- Hangs a camera plate from the end of a tilt shaft, at any angle the technician sets, and comes off for repair.
- Datum: the shaft's shoulder, on the tilt axis. Distances run outward, away from the housing.
- Shaft end: Ø3.99, hardened steel, round, 6.5 mm long. The shoulder is Ø5. A fixed gland lies 1.0 mm behind it.
- The camera's side may come as close as 6.5 mm from the shoulder.
- Plate: its top is 16 mm below the axis. Two M3 × 8 screws come up through its 2 mm, 3 mm from the shoulder and 6.2 mm each side of the axis.
- It turns through 360°; a fixed cover lies 32.5 mm below the axis.
- Must hold 0.2 N m on the shaft, and an 80 N push on the camera 36.5 mm from the shoulder.
- Outdoors. 400 a year.

A split clamp grips a round shaft at any angle. At 6 mm thick it uses nearly all the shaft's end and stays clear of the camera.

The slit is 1.8 mm wide and runs to 12 mm below the axis, so the jaws hinge there. An M3 screw crosses 5.5 mm above the axis. To hold 0.2 N m at Ø4 with friction of 0.15, each jaw must press with 333 N. That takes 333 × 12/17.5 = 229 N at the screw, which an M3 gives easily. Its head sits in a step of the rear jaw, and the front jaw is threaded.

The foot widens to 25 mm, to steady the plate, and has 6 mm of M3 thread for each plate screw. At the bore, the push bends the clamp with about 37 MPa.

I mill the profile from 7075-T6, whose strength suits the small threads, ream the bore and anodise the outside.

The part in CadQuery (millimetres):

```python
"""Tilt clamp.

X is the tilt axis and points toward the housing; the shaft's shoulder is at x = 1.5. Y points to the rear and Z up.
"""

from math import acos, atan, cos, degrees, radians, sin, sqrt, tan
import cadquery as cq

LEAD_IN = 0.3
UNC_D, UNC_PITCH = 6.35, 1.27  # tripod thread 1/4-20 UNC, ISO 1222
SOCKET_D, SOCKET_PITCH = 9, 0.6  # LEMO 0B fixed socket, M9 x 0.6
PITCH = {1.6: 0.35, 2: 0.4, 2.5: 0.45, 3: 0.5, 4: 0.7, 5: 0.8, 6.5: 0.5, 10: 0.5, UNC_D: UNC_PITCH, SOCKET_D: SOCKET_PITCH}
CLEAR = {1.6: 1.8, 2: 2.3, 2.5: 2.8, 3: 3.4}
TIP_D = 4
CLAMP_X, CLAMP_T, CLAMP_FOOT, CLAMP_TOP, CLAMP_R = 1.5, 6, 25, 9.5, 7
DROP = 16
SLIT_W, SLIT_DEPTH = 1.8, 12
PINCH_Z, PINCH_SEAT, PINCH_STEP = 5.5, 4.7, 2.5
PLATE_SCREW_Y = 6.2
PLATE_THREAD = 6
CLAMP_MID = CLAMP_X - CLAMP_T / 2


def at_x(x):
    return cq.Workplane("YZ", origin=(x, 0, 0))


def polar(r, angle):
    return r * cos(radians(angle)), r * sin(radians(angle))


def half_section(*points):
    """A turned profile from (diameter, z) corners."""
    return cq.Workplane("XZ").polyline([(d / 2, z) for d, z in points]).close()


def drill_depth(size, thread):
    """Full-diameter depth of the hole for so much usable thread."""
    return thread + 3.2 * PITCH[size]


def blind_thread(size, thread):
    """A blind tapped hole down from z = 0, with its tap drill and point."""
    core, tapped, depth = size - PITCH[size], thread + 1.6 * PITCH[size], drill_depth(size, thread)
    section = half_section((0, 0), (size, 0), (size, -tapped), (core, -tapped), (core, -depth), (0, -depth - core / 2 / tan(radians(70))))
    return section.revolve(360, (0, 0, 0), (0, 1, 0))


def clamp_outline(plane):
    centre = CLAMP_TOP - CLAMP_R
    reach = sqrt((CLAMP_FOOT / 2) ** 2 + (centre + DROP) ** 2)
    y, z = polar(CLAMP_R, degrees(acos(CLAMP_R / reach) - atan((centre + DROP) / (CLAMP_FOOT / 2))))
    return (
        plane.moveTo(-y, centre + z)
        .lineTo(-CLAMP_FOOT / 2, -DROP)
        .lineTo(CLAMP_FOOT / 2, -DROP)
        .lineTo(y, centre + z)
        .threePointArc((0, CLAMP_TOP), (-y, centre + z))
        .close()
    )


clamp = (
    clamp_outline(at_x(CLAMP_X - CLAMP_T))
    .extrude(CLAMP_T)
    .faces(">X")
    .workplane(origin=(CLAMP_X, 0, 0))
    .cskHole(TIP_D, TIP_D + 2 * LEAD_IN, 90)
)
clamp = clamp.cut(at_x(CLAMP_X).slot2D(2 * SLIT_DEPTH, SLIT_W, 90).extrude(-CLAMP_T))

# Pinch screw: seat and clearance in the rear jaw, M3 in the front one
pinch = cq.Workplane("XZ", origin=(CLAMP_MID, 0, PINCH_Z))
clamp = (
    clamp.cut(
        cq.Workplane("XY", origin=(CLAMP_MID, PINCH_SEAT, PINCH_STEP))
        .box(CLAMP_T, CLAMP_R, CLAMP_TOP, centered=(True, False, False))
    )
    .cut(pinch.circle(CLEAR[3] / 2).extrude(-CLAMP_R))
    .cut(pinch.circle(3 / 2).extrude(CLAMP_R))
)

plate_hole = blind_thread(3, PLATE_THREAD).rotate((0, 0, 0), (1, 0, 0), 180)
for s in (-1, 1):
    clamp = clamp.cut(plate_hole.translate((CLAMP_MID, s * PLATE_SCREW_Y, -DROP)))

result = clamp
```
